A free-standing cabinet pumps the solvent NMP from drums. Above the drum bay is a loft for gas equipment. This part permanently closes the rear of the loft's top; a removable cover lies in front of it.

- Datum: the frame's left rear top corner, measured to the right and forward, in mm. The frame is 40 square tube in 304 stainless with R4 corners.
- Rails lie at 0 to 40 and 1,585 to 1,625 to the right, and at 0 to 40 and 330 to 370 forward. Where the right and rear rails meet stands a post of the same tube, wall 3, its open end level with their tops.
- The next roof sheet begins at 1,605 to the right. The removable cover ends at 342 forward.
- An exhaust tube of 150 outside diameter, held 369 lower down, rises through at 181 right, 150 forward. Steady it and close the gap round it. Its flange is added afterwards.
- An M12 lifting eye screws into the post at 20, 20.
- Nobody stands on it. Solvent vapour may reach it.
- 40 a year.

This roof closes a fixed opening, steadies the exhaust tube and otherwise carries only its own weight. I laser-cut it from 1.5 mm 304 sheet and weld it to the frame, which is the same steel. Paint would be stripped by NMP, so the surface is grained and passivated.

The free span between front and rear rails is 290 mm, so the sheet stays flat, without folds. It measures 1,601 x 337 mm. The left and rear edges stop 4 mm inside the frame's faces, where the tube's corners begin to round, so the sheet lies on flat metal up to its edge. The weld beside it runs onto the round, which falls only 0.3 mm across a 1.5 mm bead. Over the open post the rear edge stops 1 mm short of the tube's wall, and for those 17 mm the weld bridges the gap with filler. The right edge ends halfway across its rail and leaves the other half for the next sheet. In front it rests on 11 mm of rail and stops 1 mm short of the removable cover, which can then lift freely. This side is welded from below, along the rail's rear side, because a bead on the front edge would fill that gap.

The 150.4 mm hole leaves 0.2 mm round the exhaust tube: the sheet drops over it, and the gap is small enough to weld. A 14 mm hole passes the M12 eye.

CAD program (build123d, mm):

```python
"""Bay roof. x runs right from the frame's left face, y back from its front face and z up from its top, so the brief's datum is at x 0, y 1250, z 0."""

from build123d import *

WIDTH = 2500
DEPTH = 1250
TUBE = 40
TUBE_R = 4
HALF = TUBE / 2
SKIN = 1.5
SPLIT = 1585
ROOF_JOINT = 908
LIFTING_POINTS = [(x, y) for x in (HALF, WIDTH - HALF) for y in (HALF, DEPTH - HALF)]
DUCT_X = 181
DUCT_Y = 1100
DUCT_D = 150
Z = Vector(0, 0, 1)
CUT = Mode.SUBTRACT


def pins(d, places, z0, z1, mode=Mode.ADD):
    with BuildSketch(Plane.XY.offset(z0)) as sketch:
        with Locations(*places):
            Circle(d / 2)
    extrude(sketch.sketch, z1 - z0, dir=Z, mode=mode)


def holes(d, places, z0=-20, z1=20):
    pins(d, places, z0, z1, CUT)


def block(xs, ys, zs, mode=Mode.ADD):
    low, high = zip(*map(sorted, (xs, ys, zs)))
    with Locations(low):
        Box(*(b - a for a, b in zip(low, high)), align=Align.MIN, mode=mode)


PIECES = {}
SS304 = "stainless steel 304"


def title(make):
    return make.__name__.removeprefix("make_").replace("_", " ").capitalize()


def listed(entry):
    def enter(make):
        PIECES[title(make)] = entry if "bought" in entry else {"folder": make.__name__.removeprefix("make_"), **entry}
        return make
    return enter


def made(material=SS304, finish="stainless", **more):
    return listed({"material": material, "finish": finish, **more})


@made()
def make_bay_roof():
    with BuildPart() as part:
        block((TUBE_R, SPLIT + HALF), (ROOF_JOINT + 1, DEPTH - TUBE_R), (0, SKIN))
        holes(DUCT_D + 0.4, [(DUCT_X, DUCT_Y)])
        holes(14, LIFTING_POINTS[1:2])
    return part.part


result = make_bay_roof()
```
